- What it is: the body of a 10 µH surface-mount choke in the USB section of a converter's circuit board. It encloses the coil and holds the coil's two leads.
- Heights are from the board's top face, lengths and widths from the choke's centre.
- Each lead is a copper strap, 1.6 mm wide and 0.15 mm thick. It enters the body's end at 1.05 to 1.2 mm height and reaches inward to 1.4 mm from the centre. Outside, it turns down at 2.05 mm from the centre and folds back under the body as a soldering foot.
- Across its width, the nearest parts are 2.4 mm away on one side and 2.7 mm on the other.
- A suction nozzle places it from above. It is then soldered in an oven with tin-silver-copper solder, which melts at about 217 °C.
- In use, the air reaches 40 °C.
- Needed: 1,000 a year.

The body passes through the soldering oven with its coil inside, so it has to stay solid above 217 °C. Epoxy moulding compound is a thermoset and doesn't melt again. It is transfer-moulded round coil and straps.

The body is 3.9 mm long, so its ends stop 0.1 mm short of the straps' upright parts. Each strap is held over a length of 0.55 mm, with 0.8 mm of epoxy on both sides of it. At 3.2 mm wide, the body stays at least 0.8 mm clear of the parts beside it.

The mould parts at 1.2 mm height, level with the straps' upper faces, so its halves can close on the flat straps before they are bent. Above and below that line the sides lean in by 4° to release from the mould. With upright sides over the 1.05 mm below it, the body would drag or stick in the lower half. The lean takes 0.07 mm off each side at the underside, so the ends stop 0.17 mm short of the straps there.

The underside is 0.15 mm above the board, which is the thickness of the folded feet, so the body rests on them. The top, at 2.8 mm, is a plain flat of about 3.7 x 3.0 mm for the nozzle.

The part in FreeCAD (millimetres):

```python
"""Choke. The body of a two-ended part, moulded round its leads."""

import math

import FreeCAD as App
import Part
from FreeCAD import Vector

CASE_DRAFT = 4
l, w, h = 3.9, 3.2, 2.8
over = 4.4
end, end_w, end_h = 0.8, 1.6, 1.2
STRAP_T = 0.15


def make_folded_lead():
    """A strap that leaves the end of a moulding and folds under it."""
    x = over / 2 - end
    lead = Part.makeBox(end, end_w, end_h, Vector(x, -end_w / 2, 0))
    bends = [e for e in lead.Edges
             if e.CenterOfMass.x > over / 2 - 0.01 and e.BoundBox.YLength > end_w / 2]
    lead = lead.makeFillet(STRAP_T, bends)
    inside = Part.makeBox(end - STRAP_T, end_w, end_h - 2 * STRAP_T,
                          Vector(x, -end_w / 2, STRAP_T))
    return lead.cut(inside)


def make_outline(length, width, z):
    x, y = length / 2, width / 2
    return Part.makePolygon([Vector(-x, -y, z), Vector(x, -y, z), Vector(x, y, z),
                             Vector(-x, y, z), Vector(-x, -y, z)])


# The sides lean in both ways from the parting line at end_h, to release from the mould
inset_below = (end_h - STRAP_T) * math.tan(math.radians(CASE_DRAFT))
body = Part.makeLoft([make_outline(l - 2 * inset_below, w - 2 * inset_below, STRAP_T),
                      make_outline(l, w, end_h)], True, True)
inset = (h - end_h) * math.tan(math.radians(CASE_DRAFT))
top = Part.makeLoft([make_outline(l, w, end_h),
                     make_outline(l - 2 * inset, w - 2 * inset, h)], True, True)
body = body.fuse(top).removeSplitter()

lead = make_folded_lead()
for angle in (0, 180):
    body = body.cut(lead.rotated(Vector(0, 0, 0), Vector(0, 0, 1), angle))

result = body.removeSplitter()
Part.show(result)
```
